Keep the spray of a delivery robot's left drive wheel away from the electronics beside it. Measure x outward from the robot's centre plane, y rearward from the axle and z up from the floor. The wheel stands in a notch of the steel floor plate, open from x = 90 outward and between y = -80 and 80. The plate's top is at z = 102 and its outer edge ends 5 mm short of the outer cover; a steel deck lies over the space at z = 192 but ends 13 mm short of the outer cover, whose inside at y = ±82 slopes from about x = 234 at the plate to 232 at the deck. M4 threads are ready in the plate at x = 198, y = ±91. The wheel's arm, 56 wide about x = 128, comes in from the front through a tunnel that ends at y = -84 and is 59 wide and open up to z = 139 inside. The 140 mm tyre rises up to 16 mm. There is no load beyond water and grit; 2,000 a year.

Three sides need closing, since plate, deck and outer cover do the rest, but for the gaps along the plate's and the deck's outer edges. One strip of 1.5 mm steel, lasered and bent into a U, does that without a seam at the corners. Its faces stand at x = 89 and y = ±82, just back from the notch's edges so that they rest on the plate, and it runs out to x = 229, short of the cover.

The top ends at z = 191.5, which leaves 0.5 mm so that the deck can seat on its own supports. Two feet, 30 mm wide, turn away from the wheel, so the screws at y = ±91 stay on the dry side. Slits 2 mm wide beside each foot let it bend without tearing the wall.

The front has a notch 59 mm wide up to z = 139. It matches the inside of the tunnel, so the arm swings freely and the tunnel's end backs the opening. Zinc plating guards the steel.

The bare wall would leave spray other ways through: the four slits, each 2 mm wide and 4.5 mm high, the 0.5 mm under the deck, another 0.5 mm between the wall and the tunnel's end, a gap of 3 to 5 mm between each end of the wall and the cover, the 13 mm along the deck's edge, and the 5 mm along the plate's edge, where it comes up from below just past the wall's ends. So neutral-cure silicone, which spares the zinc, fills the slits and the joint round the tunnel's end once the wall is screwed down. A bead of it along the wall's top, laid just before the deck is lowered, fills the gap there, and a push-on EPDM edging with a soft 6 mm lip closes each end onto the cover.

The other gaps belong to the neighbours. The deck's designer is asked for a rubber strip 25 mm wide under the deck's edge, between the wall's two sides: 10 mm are bonded, and 15 mm cross the 13 mm and press on the cover. The floor plate's designer is asked for a strip 15 mm wide on top of the plate's edge, from each end of the wall to the robot's corners, with 8 mm bonded and 7 mm to cross the 5 mm. The plate also has two 12 mm holes ahead of the wall, at x = 208, y = -112 and x = 196, y = -170, through which the cover's screws are driven; each needs a rubber plug. Without these strips and plugs, spray still gets in there.

CAD program (build123d, mm):

```python
"""Left wheel wall. It stands round a wheel well from floor plate to deck, and keeps the tyre's spray out of the base; the arm passes a notch in its front."""

import math
from build123d import *

BOTH = (1, -1)  # left, right
FAR = 400  # cutters reach past every cover
FLOOR_Z = 96
FLOOR_T = 6
DECK_Z = 192
FLOOR_TOP = FLOOR_Z + FLOOR_T
WELL_X, WELL_Y, GUARD_T, GUARD_GAP, GUARD_END = 90, 80, 1.5, 0.5, 229  # wheel wells and their walls
GUARD_FOOT, GUARD_SCREW = (30, 98), (198, 91)  # width and outer edge of a wall's feet
ARM_X = 128
ARM_W = 56
BUSH_FLANGE = 1
FORK_W = ARM_W + 2 * BUSH_FLANGE + 1
FORK_TOP = 139


def bends(points, closed=True):
    """Lines through points; a third number rounds that corner."""
    runs, spots = [], [Vector(*p[:2]) for p in points]
    for k, corner in enumerate(spots):
        radius = points[k][2] if len(points[k]) > 2 else 0
        if not radius:
            runs.append((corner, None, corner))
            continue
        back, on = (spots[k - 1] - corner).normalized(), (spots[(k + 1) % len(spots)] - corner).normalized()
        half = math.radians(back.get_angle(on)) / 2
        runs.append((corner + back * radius / math.tan(half), corner + (back + on).normalized() * radius * (1 / math.sin(half) - 1), corner + on * radius / math.tan(half)))
    edges = []
    for k, (start, middle, end) in enumerate(runs):
        if middle is not None:
            edges.append(Edge.make_three_point_arc(start, middle, end))
        following = runs[(k + 1) % len(runs)][0]
        if (closed or k + 1 < len(runs)) and (following - end).length > 1e-6:
            edges.append(Edge.make_line(end, following))
    return Wire(edges)


def polygon(points):
    return Face(bends(points))


def bar(plane, face, start, end):
    """A sketch on a plane, extruded from start to end along the plane's normal."""
    with BuildPart() as body:
        extrude(plane.offset(start) * face, amount=end - start, dir=plane.z_dir)
    return body.part


def block(x, y, z):
    return Solid.make_box(x[1] - x[0], y[1] - y[0], z[1] - z[0], Plane((x[0], y[0], z[0])))


def turned(points, place=Location()):
    """An outline of (radius, z), revolved about the z of a place."""
    with BuildPart() as body:
        revolve(Plane.XZ * polygon(points), Axis.Z)
    return place * body.part


def peg(place, d, start, end, d_end=None):
    return turned([(0, start), (d / 2, start), ((d_end or d) / 2, end), (0, end)], place)


def strip(points, thickness, radius):
    """Section of a bent sheet. points run along the face that has the metal on its left; radius is the inside of each bend."""
    ways = [(Vector(*b) - Vector(*a)).normalized() for a, b in zip(points, points[1:])]
    near, far = [], []
    for k, point in enumerate(points):
        before, after = ways[max(k - 1, 0)], ways[min(k, len(ways) - 1)]
        turn = before.cross(after).Z
        other = Vector(*point) + Vector(-before.Y - after.Y, before.X + after.X) * thickness / (1 + before.dot(after))
        near.append((*point, radius + thickness * (turn > 0) if abs(turn) > 1e-6 else 0))
        far.append((other.X, other.Y, radius + thickness * (turn < 0) if abs(turn) > 1e-6 else 0))
    return polygon(near + far[::-1])


def bores(places, d, start=-FAR, end=FAR):
    return [peg(p if isinstance(p, Location) else Pos(*p), d, start, end) for p in places]


GUARD_SCREWS = [(s * GUARD_SCREW[0], t * GUARD_SCREW[1]) for s in BOTH for t in BOTH]
GUARD_X, GUARD_Y, GUARD_TOP = WELL_X - 1, WELL_Y + 2, DECK_Z - GUARD_GAP  # the faces toward the wheel
GUARD_LINE = [(GUARD_END, -GUARD_Y), (GUARD_X, -GUARD_Y), (GUARD_X, GUARD_Y), (GUARD_END, GUARD_Y)]  # a push-on edging with a soft lip closes both ends onto the cover
GUARD_FOOT_LINE = [(GUARD_Y, GUARD_TOP), (GUARD_Y, FLOOR_TOP), (GUARD_FOOT[1], FLOOR_TOP)]
GUARD_RELIEF = (2, 3 * GUARD_T)  # beside each foot: width, height; filled with sealant once the wall is screwed down
GUARD_NOTCH = (ARM_X - FORK_W / 2, ARM_X + FORK_W / 2)

x, half = GUARD_SCREW[0], GUARD_FOOT[0] / 2
foot = bar(Plane.YZ, strip(GUARD_FOOT_LINE, GUARD_T, GUARD_T), x - half, x + half)
with BuildPart() as wall:
    add(bar(Plane.XY, strip(GUARD_LINE, GUARD_T, GUARD_T), FLOOR_TOP, GUARD_TOP))
    add(block((x - half - GUARD_RELIEF[0], x + half + GUARD_RELIEF[0]), (-FAR, FAR), (0, FLOOR_TOP + GUARD_RELIEF[1])), mode=Mode.SUBTRACT)
    add([foot, foot.mirror(Plane.XZ)])
    add([*bores(GUARD_SCREWS[:2], 5), block(GUARD_NOTCH, (-FAR, 0), (0, FORK_TOP))], mode=Mode.SUBTRACT)

result = wall.part
```
